Dirt bin of a floor robot, lifted out from above.

Datum: robot's middle, y forward, z from the floor.

- Well: 161 x 89.4 mm at z 70.5, middle at y -14, floor at z 12.5. It has bays for hinge and latch.
- Seals: 3 mm soft foam frames, to be squeezed by a quarter. Their backing faces stand at y 32.3 and -60.3 at z 66.2 and lean 2 degrees toward the bin going down.
- Air: in through 76 x 15 mm at z 36.5 in front, out through 88 x 24 mm at z 44 behind. A rubber flap, 84 x 25 x 0.5 mm, hangs inside the front window, glued to the bin's wall along its top edge, and keeps the dirt in.
- Filter cassette: 104 x 48 x 14 mm, tapered ribs on its face; stays against the outlet when the bin is tipped.
- Cover: underside z 66.2, gasket 1.5 mm. Hinge axis y -60.7, z 67.1, knuckles x ±57.5 to 64.25, 2 mm pins. Front latch bar: top at z 54, inner face y 30.9, 34 mm clear between its arms.

At least 500 ml beside the filter; contents visible; carried by the cover with 0.5 kg. 50,000 a year.

Owners should see when it is full, so I mould it in clear ABS in a polished mould.

- **Walls:** 1.8 mm, leaning 2 degrees like the seals. The foam is squeezed 0.8 mm only as the bin reaches its seat, and the bin draws easily from the mould.
- **Volume:** about 154 x 83 x 51 mm = 650 ml inside, less 70 for the filter and some for its guides.
- **Rim:** at z 65.2, which squeezes the gasket by a third.
- **Openings:** one window in front. Behind there are three, with 3 mm bars between them that back the filter. Their outer edges have 0.6 mm chamfers, to glide over the foam.
- **Filter:** two guides with inward returns trap the cassette's ribs, so it wedges as it slides down.
- **Hinge:** two ears, 5 mm wide, take the pins in 1.97 mm press seats.
- **Catch:** 33 mm wide, with a flat underside at z 54. It reaches 1.2 mm over the latch bar, and its sloped top lets the bar ride over it.

CAD program (FreeCAD, mm):

```python
"""Bin."""

import math
import FreeCAD as App
import Part
from FreeCAD import Vector

DRAFT = 1
LEAST_DRAFT = 0.6
SHUT_DRAFT = 3  # of the edges along which the halves of a mould shut on each other
PIN_SEAT_D = 1.97
FLOOR_TOP = 12.5
BIN_HALF, BIN_Y, BIN_TOP, BIN_WALL, BIN_CORNER, BIN_DRAFT = 79.9, (-58.1, 30.1), 66.2, 1.8, 8, 2
WINDOW_LEAD = 0.6
INLET, OUTLET = (76, 15, 36.5), (88, 24, 44)  # width, height, middle above the floor
BIN_RIM = 65.2
KNUCKLE_X = 57.5
KNUCKLE_W = 6.75
KNUCKLE_R = 2.2
KNUCKLE_OUT = 2.6
HASP_HALF = 23
HASP_ARM = 6
HASP_GAP = 0.2
CATCH_Z = 54
CATCH_DEEP = 1.2
LUG_W = 5
FILTER = (104, 48, 14)
SIDES = (1, -1)


def tan(degrees):
    return math.tan(math.radians(degrees))


def rounded_rectangle(x, y, a, b, r, z):
    """A level wire around (x, y), of the half sizes a and b, with corner radius r."""
    corners = ((a - r, b - r, 0), (r - a, b - r, 90), (r - a, r - b, 180), (a - r, r - b, 270))
    arcs = [Part.makeCircle(r, Vector(x + dx, y + dy, z), Vector(0, 0, 1), turn, turn + 90) for dx, dy, turn in corners]
    edges = []
    for arc, following in zip(arcs, arcs[1:] + arcs[:1]):
        edges += [arc, Part.makeLine(arc.Vertexes[-1].Point, following.Vertexes[0].Point)]
    return Part.Wire(edges)


def slab(x0, x1, y0, y1, z0, z1, draft=0, r=0):
    """A block with corner radius r, of the given size at z0, that narrows toward z1 by its draft."""
    x, y = (x0 + x1) / 2, (y0 + y1) / 2
    a, b, h = abs(x1 - x0) / 2, abs(y1 - y0) / 2, abs(z1 - z0)
    less = h * tan(draft)
    if r:
        ends = [rounded_rectangle(x, y, a, b, r, z0), rounded_rectangle(x, y, a - less, b - less, r - less, z1)]
        return Part.makeLoft(ends, True, True)
    # a wedge narrows along its own y, which is turned to point from z0 to z1
    block = Part.makeWedge(-a, 0, -b, less - b, less - a, a, h, b, b - less, a - less)
    turn = App.Rotation(Vector(1, 0, 0), 90 if z1 > z0 else -90)
    return block.transformed(App.Placement(Vector(x, y, z0), turn).toMatrix())


def bar(profile, x0, x1):
    """A profile of (y, z) points, drawn out along x."""
    points = [Vector(x0, y, z) for y, z in profile]
    return Part.Face(Part.makePolygon(points + points[:1])).extrude(Vector(x1 - x0, 0, 0))


def edges_at(shape, z):
    """The edges that lie level at the height z."""
    return [edge for edge in shape.Edges if all(abs(v.Z - z) < 0.001 for v in edge.Vertexes)]


def rounded(body, r, z):
    """A body whose edges at the height z are rounded."""
    return body.makeFillet(r, edges_at(body, z))


def bin_face(end, z):
    """y of the bin's rear (0) or front (1) wall at the height z."""
    return BIN_Y[end] + (1, -1)[end] * (BIN_TOP - z) * tan(BIN_DRAFT)


def hasp_face(z):
    """y of the inner face of the bin's hasp, which leans away from the bin, at the height z."""
    return BIN_Y[1] + HASP_GAP + (BIN_TOP - z) * tan(SHUT_DRAFT)


def on_bin_wall(end, z, out):
    """A place parallel to the bin's rear (0) or front (1) wall, `out` outside it, with its z pointing away from the bin."""
    way = (-1, 1)[end]
    normal = Vector(0, way, -tan(BIN_DRAFT)).normalize()
    x_dir = Vector(-way, 0, 0)
    turn = App.Rotation(x_dir, normal.cross(x_dir), normal, "ZXY")
    return App.Placement(Vector(0, bin_face(end, z), z) + normal * out, turn)


HINGE_AXIS = BIN_Y[0] - KNUCKLE_OUT, BIN_TOP + BIN_WALL / 2  # y and z, of the bin's cover
EAR_X = KNUCKLE_X + KNUCKLE_W + 0.25


def bin_shape(less, z0, z1):
    less += (BIN_TOP - z0) * tan(BIN_DRAFT)
    return slab(less - BIN_HALF, BIN_HALF - less, BIN_Y[0] + less, BIN_Y[1] - less, z0, z1, BIN_DRAFT, BIN_CORNER - less)


BIN_FLOOR = FLOOR_TOP + BIN_WALL


def filter_face(z):
    """y of the filter frame's front at the height z."""
    return bin_face(0, z) + BIN_WALL + FILTER[2] + 0.2


GUIDE_TOP = BIN_TOP - 10


def guide_face(z):
    """y of the face of the filter's guides that its wedges bear on."""
    return filter_face(BIN_FLOOR) + 1 + (z - BIN_FLOOR) * tan(LEAST_DRAFT)


def bin_openings(end):
    """The windows in the bin's rear (0) or front (1) wall, chamfered so that they glide over the seals."""
    w, h, z = (OUTLET, INLET)[end]
    w, xs = (w, [0]) if end else (w / 3 - 2, [k * (w / 3 + 1) for k in (-1, 0, 1)])
    window = slab(-w / 2, w / 2, -h / 2, h / 2, 0, -BIN_WALL, BIN_DRAFT + DRAFT, 2)
    window = window.fuse(slab(-w / 2, w / 2, -h / 2, h / 2, 0, WINDOW_LEAD + 0.2, -45, 2))
    wall = on_bin_wall(end, z, -WINDOW_LEAD)
    return [window.transformed((wall * App.Placement(Vector(x, 0, 0), App.Rotation())).toMatrix()) for x in xs]


def hinge_pin_room(d, side, x0, x1):
    return Part.makeCylinder(d / 2, x1 - x0, Vector(side * x0, *HINGE_AXIS), Vector(side, 0, 0))


def bin_tub():
    """Floor and walls, with the filter's two guides, whose returns wedge it against the outlet."""
    x, back = FILTER[0] / 2 + 0.2, guide_face(BIN_FLOOR)
    tub = rounded(bin_shape(0, BIN_RIM, FLOOR_TOP), 1.5 * BIN_WALL, FLOOR_TOP)
    tub = tub.cut(bin_shape(BIN_WALL, BIN_RIM, BIN_FLOOR))
    for side in SIDES:
        guide = slab(side * x, side * (x + 2), BIN_Y[0], back + 2, BIN_FLOOR, GUIDE_TOP, LEAST_DRAFT)
        guide = guide.common(bin_shape(BIN_WALL / 2, BIN_RIM, FLOOR_TOP))
        guide = guide.fuse(slab(side * (x - 3), side * (x + 2), back, back + 2, BIN_FLOOR, GUIDE_TOP, LEAST_DRAFT))
        tub = tub.fuse(guide.removeSplitter()).removeSplitter()

    # the inner edges: all around the floor, and those that rise from it where the guides meet the wall and their returns
    wall = bin_face(0, BIN_FLOOR) + BIN_WALL
    feet = [Vector(side * foot_x, foot_y, BIN_FLOOR) for side in SIDES for foot_x, foot_y in ((x, wall), (x + 2, wall), (x, back))]
    inner = [
        edge
        for edge in tub.Edges
        if all(abs(v.Z - BIN_FLOOR) < 0.001 for v in edge.Vertexes)
        or any(v.Point.distanceToPoint(foot) < 0.001 for v in edge.Vertexes for foot in feet)
    ]
    return tub.makeFillet(BIN_WALL / 2, inner)


def make_bin():
    (y, z), r = HINGE_AXIS, KNUCKLE_R
    tub = bin_tub()
    half, nose = HASP_HALF - HASP_ARM - 0.5, hasp_face(CATCH_Z) + CATCH_DEEP
    root = bin_face(1, CATCH_Z) - 0.5
    tub = tub.fuse(bar([(root, CATCH_Z), (nose, CATCH_Z), (nose, CATCH_Z + 0.8), (root, CATCH_Z + 7)], -half, half))  # catch of the hasp
    for side in SIDES:  # ears of the hinges
        gusset = bar([(y - r, BIN_RIM), (BIN_Y[0] + 1, BIN_RIM), (BIN_Y[0] + 1, BIN_RIM - 7)], side * (EAR_X - 1), side * (EAR_X + LUG_W + 1))
        gusset = gusset.common(slab(side * EAR_X, side * (EAR_X + LUG_W), y - 5, y + 5, BIN_RIM, BIN_RIM - 8, LEAST_DRAFT))
        x = side * EAR_X
        foot = Part.makePolygon([Vector(x, y + r, z), Vector(x, y + r, BIN_RIM), Vector(x, y - r, BIN_RIM), Vector(x, y - r, z)])
        top = Part.Arc(Vector(x, y - r, z), Vector(x, y, z + r), Vector(x, y + r, z)).toShape()
        ear = Part.Face(Part.Wire(foot.Edges + [top])).extrude(Vector(side * LUG_W, 0, 0))
        ear = ear.cut(hinge_pin_room(PIN_SEAT_D, side, EAR_X, EAR_X + LUG_W))
        tub = tub.fuse(gusset).fuse(ear).removeSplitter()
    for window in bin_openings(0) + bin_openings(1):
        tub = tub.cut(window)
    return tub


result = make_bin()
Part.show(result)
```
